At each end of a servo motor's stator, two coil sides of different phases leave neighbouring slots and pass inside another coil's end turn. They must be kept apart from it at 200 V.

Heights are above the stack's end; distances run from the motor's axis along the line midway between the two slots.
- The two slots' insulation stands 3 mm out of the stack. Together it fills a half width of 8.5 mm at 38.7 mm, growing to 11.7 mm at 50.6 mm, where it ends in corners of 4.3 mm radius.
- The other coil's end turn curves round the motor's axis, starts at a radius of 51.4 mm and fills heights 4 to 17 mm.
- A sheet 0.25 mm thick lies on that end turn, at height 17 mm, notched round this piece with 0.2 mm of play.
- The inner coils are wound afterwards, from the axis side; their end turns start at height 18 mm.
- Hot running to class F, varnished; 36,000 a year.

Only 0.4 mm lies between the slots' insulation and the coil behind it, at the middle of each slot, where the insulation reaches a radius of 51 mm, so this has to be a thin folded sheet. I use 0.25 mm PET laminate, cut with a steel-rule die and folded hot over a form. Its back then ends at 50.85 mm, which leaves 0.55 mm to the end turn midway between the slots. Its corners reach a radius of 51.25 mm, which leaves only 0.15 mm there.

The section is a wide channel that wraps both coil sides at once. It stays open toward the axis, because the inner coils are wound later from there. Its inside follows the two slots' outer walls and the 4.3 mm corners, so it slips over the insulation that stands out of the stack.

It runs from height 0.5 to 17.8 mm. At the bottom it laps 2.5 mm of that insulation. At the top it stands 0.55 mm through the notched sheet. The notch's play leaves a slit of 0.2 mm past it, where the wires' enamel, the varnish and at least 1 mm between the end turns part the phases.

CAD program (build123d, mm):

```python
"""Phase sleeve. It laps the insulation that stands out of two slots, and parts the inner coils' sides from the outer coil that arches round them.

z = 0 is its lower edge, 0.5 above the stack's end.
"""

import math
from build123d import *

SLOTS = 24
TOOTH_W = 3.6
SLOT_TOP = 38.7
SLOT_FLOOR = 51
LINER_T = 0.25
SLEEVE_Z = (0.5, 17.8)


def polar(r, angle):
    return r * math.cos(math.radians(angle)), r * math.sin(math.radians(angle))


def outline(points, plane=Plane.XY):
    """A face through the points; a third number rounds that corner."""
    with BuildSketch() as sketch:
        with BuildLine():
            Polyline(*[p[:2] for p in points], close=True)
        make_face()
        for x, y, r in [p for p in points if len(p) == 3]:
            fillet(sketch.vertices().sort_by_distance((x, y, 0))[0], r)
    face = sketch.face()
    return plane * (face if face.normal_at().Z > 0 else -face)


SLOT_ANGLE = 360 / SLOTS
SLOT_MIDDLE = (SLOT_FLOOR + TOOTH_W / 2) / (1 + math.sin(math.radians(SLOT_ANGLE / 2)))  # of its round floor
FLOOR_R = SLOT_FLOOR - SLOT_MIDDLE
SLEEVE_BACK = polar(SLOT_MIDDLE, SLOT_ANGLE / 2)[0] + FLOOR_R


def sleeve_half(x, out=0):
    """Half the width over two neighbouring slots that lie about x."""
    a = math.radians(SLOT_ANGLE)
    return x * math.tan(a) - (TOOTH_W / 2 - out) / math.cos(a)


def sleeve_room(out=0):
    back, r = SLEEVE_BACK + out, FLOOR_R + out
    near, far = sleeve_half(SLOT_TOP, out), sleeve_half(back, out)
    return outline([(SLOT_TOP, -near), (back, -far, r), (back, far, r), (SLOT_TOP, near)])


with BuildPart() as sleeve:
    with BuildSketch():
        add(sleeve_room(LINER_T))
        add(sleeve_room(), mode=Mode.SUBTRACT)
    extrude(amount=SLEEVE_Z[1] - SLEEVE_Z[0])

result = sleeve.part
```
